A gauge's dial is carried near its top by the stem. Near the bottom it needs one more support, standing on the movement's rear plate.

- Rear plate: brass, 1.21 mm thick, with a 2.5 mm hole for this part. Behind it 9 mm is free.
- Dial: its back must lie 13.79 mm in front of the plate's front face.
- An M2 x 4 screw comes through the 0.76 mm dial from the front and must be able to tighten fully.
- The joint to the plate is never undone and must not turn when that screw is tightened.
- Load: the dial's weight and the screw's pull. It sits in silicone oil.
- Required: 20,000 a year.

Turning this post from 4.5 mm bar would waste the metal round its spigot. Cold heading forms shank and spigot from wire in quick strokes, which suits 20,000 a year. Brass C260 is soft enough for that and for the riveting that follows.

The spigot is 2.5 mm thick and passes through the plate. Its end is then set into a head, 3.8 mm across and 0.8 mm high. This clamps the plate against the post's shoulder and fills the hole, which holds the post against turning.

The shank is 13.79 mm long, the dial's distance exactly, so no washers are needed. At 4.5 mm diameter it gives the dial a flat seat and leaves 1.25 mm of wall round the M2 thread.

The screw reaches 4 - 0.76 = 3.24 mm into the post. The thread is 4.2 mm deep, so the screw clamps the dial before it runs out of thread. The drilled hole goes on to 5.4 mm to give the tap room.

CAD program (OpenSCAD, mm):

```openscad
// Dial post.

$fn = 96;

LEDGE_Z = 10;
M2_HOLE = [2, 0.4, 4.2, 5.4];  // diameter, pitch, tapped depth, drilled depth
DIAL_Z = 25;
PLATE_T = 1.21;
FLOOR_Z = LEDGE_Z + PLATE_T;
POST_D = 4.5;
RIVET_D = 2.5;
RIVET_HEAD_D = 3.8;
RIVET_HEAD_H = 0.8;
RIVET_HEAD_R = 0.5;

top = DIAL_Z - FLOOR_Z;
eps = 0.01;

// A tapped hole going down from z = 0, with its drill point.
module tapped_hole(d, pitch, tapped, drilled) {
    core = d - pitch;
    rotate_extrude()
        polygon([
            [0, -drilled - 0.3 * core],
            [core / 2, -drilled],
            [core / 2, -tapped],
            [d / 2, -tapped],
            [d / 2, eps],
            [0, eps]
        ]);
}

// A spigot through a plate under z = 0 with its set head, from the axis outward.
function rivet_end() =
    let (end = -PLATE_T - RIVET_HEAD_H, r = RIVET_HEAD_R)
    concat(
        [[0, end]],
        [for (a = [-90 : 5 : 0])
            [RIVET_HEAD_D / 2 - r + r * cos(a), end + r + r * sin(a)]],
        [
            [RIVET_HEAD_D / 2, -PLATE_T],
            [RIVET_D / 2, -PLATE_T],
            [RIVET_D / 2, 0]
        ]
    );

module post() {
    difference() {
        rotate_extrude()
            polygon(concat(
                rivet_end(),
                [[POST_D / 2, 0], [POST_D / 2, top], [0, top]]
            ));
        translate([0, 0, top])
            tapped_hole(M2_HOLE[0], M2_HOLE[1], M2_HOLE[2], M2_HOLE[3]);
    }
}

post();
```
